- Covers the moving head of a three-jaw gripper. Splashes and knocks in an assembly cell are normal.
- Datum: gripper axis, at the top face of the body below. Each lobe (90°, 210°, 330°) has u outward and v across.
- Guide plate inside: radius 54.4, flats 39.4 from the axis. Its posts end at z = 20 with M2.5 threads at u = 32.7, v = ±16.7.
- Moving in each lobe: a carriage reaching 55.3 mm from the axis, up to z = 20.5; a saddle 27.6 wide up to z = 25.5; a toothed bar with its back at v = 14.8, from u = −23 when shut, up to z = 30.8; a jaw plate 17 wide, top at z = 32.
- Turning on the axis: the pinion, 20.8 across, up to z = 30.7; the head of its screw reaches z = 32.2.
- Finger pads 15 wide and 8 long, centred at u = 28.5 to 49, must stand out; their faces are at z = 37.
- Place for a rating label, about 40 × 17 mm, at the front.
- Outside within a 130 mm circle.

The pads must stand clear of the roof, so its top is at z = 34.5 and they project 2.5 mm. The roof is 2 mm thick, 0.5 mm above the jaw plates and 0.3 mm above the pinion's screw. Slots 30 × 15.6 mm leave 0.3 mm at each side of a pad.

I mill the cover from a 6061-T6 block. The hollow is cut from below: a 2.5 mm wall round the guide plate, then three channels 28.6 mm wide, each with a side way for the toothed bar.

The open carriage's corners need more room than that wall leaves. A bay thins each lobe's tip to 1.2 mm up to z = 22, which keeps the whole cover within 114 mm.

Between the lobes nothing runs high up outside the bars' ends, so shallow vees take 11 mm off the top there and save mass. Six countersunk screws pull the cover onto the posts. The label lies in a 0.3 mm recess.

CAD program (FreeCAD, mm):

```python
"""Cover. Origin: on the axis, in the plane of the body's upper face."""

import math
import FreeCAD as App
import Part
from FreeCAD import Vector

LOBES = (90, 210, 330)
LEAD = 0.3  # chamfer round the mouth of the hollow
CLEAR = {2.5: 2.9, 3: 3.4, 4: 4.5, 6: 6.6}
HEAD_R, HEAD_FLAT, HEAD_CORNER = 57, 42, 8
COVER_H, COVER_WALL, COVER_ROOF, SEAM = 34.5, 2.5, 2, 0.1
SCOOP_TIP, SCOOP_ANGLE, SCOOP_R, SCOOP_DEPTH = 27.8, 19.5, 20, 11
SCOOP_BLEND, TOP_BLEND = 3, 1
SLOT_FROM, SLOT_TO, SLOT_W, SLOT_R = 23.6, 53.6, 15.6, 1
LABEL_W, LABEL_H, LABEL_R, LABEL_Z, LABEL_DEPTH = 40, 17.5, 2.5, 10.3, 0.3
TOP_SCREW_U = 32.7
TOP_SCREW_V = 16.7
TOP_SINK = 5.5
CHANNEL_W, CHANNEL_CORNER = 28.6, 5.5
WAY_FROM, WAY_TO, WAY_V = -28, 32, 10  # a way for each rack
BAY_FROM, BAY_W, BAY_H, BAY_WALL, BAY_CORNER = 44, 30, 22, 1.2, 4.2
GUIDE_H = 20

UP = Vector(0, 0, 1)


def turned(u, v, angle):
    """A point of a lobe's frame in the product's."""
    c, s = math.cos(math.radians(angle)), math.sin(math.radians(angle))
    return Vector(u * c - v * s, u * s + v * c, 0)


def in_lobes(u, *vs):
    return [turned(u, v, a) for a in LOBES for v in vs]


TOP_SCREWS = in_lobes(TOP_SCREW_U, -TOP_SCREW_V, TOP_SCREW_V)


def copies(shape, angles=LOBES):
    """Copies of a shape, turned about the axis."""
    return [shape.rotated(Vector(0, 0, 0), UP, a) for a in angles]


def line(a, b):
    return Part.LineSegment(a, b).toShape()


def arc(a, b, c):
    return Part.Arc(a, b, c).toShape()


def face(edges):
    return Part.Face(Part.Wire(edges))


def sunk(d, head, depth):
    """A hole with a 90 degree countersink."""
    sink = (head - d) / 2
    hole = Part.makeCylinder(d / 2, depth - sink, Vector(0, 0, -depth))
    return hole.fuse(Part.makeCone(d / 2, head / 2, sink, Vector(0, 0, -sink)))


def rounded_box(length, width, height, corner, position, depth):
    """A box with its edges of the given depth rounded."""
    box = Part.makeBox(length, width, height, position)
    return box.makeFillet(corner, [e for e in box.Edges if abs(e.Length - depth) < 1e-6])


def head_outline(inset=0.0):
    """A circle with three flats between the lobes."""
    r, flat, corner = HEAD_R - inset, HEAD_FLAT - inset, HEAD_CORNER - inset
    u = flat - corner
    v = math.sqrt((r - corner) ** 2 - u ** 2)
    phi = math.atan2(v, u)
    mid_u, mid_v = u + corner * math.cos(phi / 2), v + corner * math.sin(phi / 2)
    end_u, end_v = r * math.cos(phi), r * math.sin(phi)
    edges = []
    for lobe in LOBES:
        a = lobe + 180
        edges += [
            arc(turned(end_u, -end_v, a), turned(mid_u, -mid_v, a), turned(flat, -v, a)),
            line(turned(flat, -v, a), turned(flat, v, a)),
            arc(turned(flat, v, a), turned(mid_u, mid_v, a), turned(end_u, end_v, a)),
            arc(turned(end_u, end_v, a), turned(r, 0, a + 60), turned(end_u, -end_v, a + 120)),
        ]
    return face(edges)


def scoop_outline():
    """The shallow vee that is taken out between the two front lobes."""
    angle = math.radians(SCOOP_ANGLE)
    reach = HEAD_R + 15
    edge = SCOOP_TIP + reach * math.tan(angle)
    x = SCOOP_R * math.sin(angle)
    y = -SCOOP_TIP - x * math.tan(angle)
    top = -SCOOP_TIP - SCOOP_R * (1 / math.cos(angle) - 1)
    sides = Part.makePolygon([
        Vector(-x, y, 0), Vector(-reach, -edge, 0), Vector(-reach, -reach, 0),
        Vector(reach, -reach, 0), Vector(reach, -edge, 0), Vector(x, y, 0),
    ])
    return face(sides.Edges + [arc(Vector(x, y, 0), Vector(0, top, 0), Vector(-x, y, 0))])


def round_end(r, width, corner):
    """The outer end of a room along +x: an arc about the axis between two rounded corners.

    Gives the x at which the corners begin, and the edges."""
    v = width / 2 - corner
    u = math.sqrt((r - corner) ** 2 - v ** 2)
    phi = math.atan2(v, u)
    mid = (phi + math.pi / 2) / 2
    mid_u, mid_v = u + corner * math.cos(mid), v + corner * math.sin(mid)
    end_u, end_v = r * math.cos(phi), r * math.sin(phi)
    return u, [
        arc(Vector(u, -width / 2, 0), Vector(mid_u, -mid_v, 0), Vector(end_u, -end_v, 0)),
        arc(Vector(end_u, -end_v, 0), Vector(r, 0, 0), Vector(end_u, end_v, 0)),
        arc(Vector(end_u, end_v, 0), Vector(mid_u, mid_v, 0), Vector(u, width / 2, 0)),
    ]


def channel_outline():
    """The three channels in the cover in which the jaws run."""
    v = CHANNEL_W / 2
    inner = v / math.tan(math.radians(60))  # where the sides of two channels meet
    u, end = round_end(HEAD_R - COVER_WALL, CHANNEL_W, CHANNEL_CORNER)
    edges = [line(Vector(inner, -v, 0), Vector(u, -v, 0))] + end + [line(Vector(u, v, 0), Vector(inner, v, 0))]
    return face([e.rotated(Vector(0, 0, 0), UP, a) for a in LOBES for e in edges])


def way_outline():
    """The way for a rack's bar."""
    r = CHANNEL_CORNER
    u1, u2 = WAY_FROM + r, WAY_TO - r
    v1, v2 = WAY_V - r, WAY_V + r
    return face([
        line(Vector(u1, v1, 0), Vector(u2, v1, 0)),
        arc(Vector(u2, v1, 0), Vector(WAY_TO, WAY_V, 0), Vector(u2, v2, 0)),
        line(Vector(u2, v2, 0), Vector(u1, v2, 0)),
        arc(Vector(u1, v2, 0), Vector(WAY_FROM, WAY_V, 0), Vector(u1, v1, 0)),
    ])


def bay_outline():
    """The room in a lobe's tip for the end of the open carriage."""
    u, end = round_end(HEAD_R - BAY_WALL, BAY_W, BAY_CORNER)
    v = BAY_W / 2
    inner_u, inner_v = BAY_FROM + BAY_CORNER, v - BAY_CORNER
    d = BAY_CORNER * math.sqrt(0.5)
    return face(end + [
        line(Vector(u, v, 0), Vector(inner_u, v, 0)),
        arc(Vector(inner_u, v, 0), Vector(inner_u - d, inner_v + d, 0), Vector(BAY_FROM, inner_v, 0)),
        line(Vector(BAY_FROM, inner_v, 0), Vector(BAY_FROM, -inner_v, 0)),
        arc(Vector(BAY_FROM, -inner_v, 0), Vector(inner_u - d, -inner_v - d, 0), Vector(inner_u, -v, 0)),
        line(Vector(inner_u, -v, 0), Vector(u, -v, 0)),
    ])


def edges_along(shape, outline, low, high):
    """The edges between two heights that run along the wall over an outline."""
    found = []
    for edge in shape.Edges:
        p = edge.valueAt((edge.FirstParameter + edge.LastParameter) / 2)
        if low < p.z < high and Part.Vertex(p.x, p.y, 0).distToShape(outline.OuterWire)[0] < 1e-3:
            found.append(edge)
    return found


shelf = COVER_H - SCOOP_DEPTH
scoop = scoop_outline().translated(Vector(0, 0, shelf)).extrude(UP * (2 * SCOOP_DEPTH))
scoop = scoop.makeFillet(SCOOP_BLEND, [
    e for e in scoop.Edges
    if abs(e.CenterOfMass.z - shelf) < 1e-4 and e.CenterOfMass.y > -HEAD_FLAT
])

cover = head_outline().translated(Vector(0, 0, SEAM)).extrude(UP * (COVER_H - SEAM))
for tool in copies(scoop, (0, 120, 240)):
    cover = cover.cut(tool)
cover = cover.makeFillet(SCOOP_BLEND, edges_along(cover, head_outline(), shelf - 1, COVER_H - 0.1))
cover = cover.makeFillet(TOP_BLEND, [e for e in cover.Edges if e.CenterOfMass.z > COVER_H - 1e-3])

hollow = head_outline(COVER_WALL)
cover = cover.cut(hollow.extrude(UP * GUIDE_H))  # sits over the guide plate
cover = cover.makeChamfer(LEAD, edges_along(cover, hollow, 0, SEAM + 0.1))

channels = channel_outline().extrude(UP * (COVER_H - COVER_ROOF))
ways = copies(way_outline().extrude(UP * (COVER_H - COVER_ROOF)))
cover = cover.cut(channels.multiFuse(ways).removeSplitter())

for bay in copies(bay_outline().extrude(UP * BAY_H)):
    cover = cover.cut(bay)

slot = rounded_box(SLOT_TO - SLOT_FROM, SLOT_W, COVER_ROOF, SLOT_R,
                   Vector(SLOT_FROM, -SLOT_W / 2, COVER_H - COVER_ROOF), COVER_ROOF)
for tool in copies(slot):
    cover = cover.cut(tool)

screw = sunk(CLEAR[2.5], TOP_SINK, COVER_H - GUIDE_H)
for point in TOP_SCREWS:
    cover = cover.cut(screw.translated(point + Vector(0, 0, COVER_H)))

label = rounded_box(LABEL_W, LABEL_DEPTH, LABEL_H, LABEL_R,
                    Vector(-LABEL_W / 2, -HEAD_FLAT, LABEL_Z - LABEL_H / 2), LABEL_DEPTH)
cover = cover.cut(label)

result = cover.removeSplitter()
Part.show(result)
```
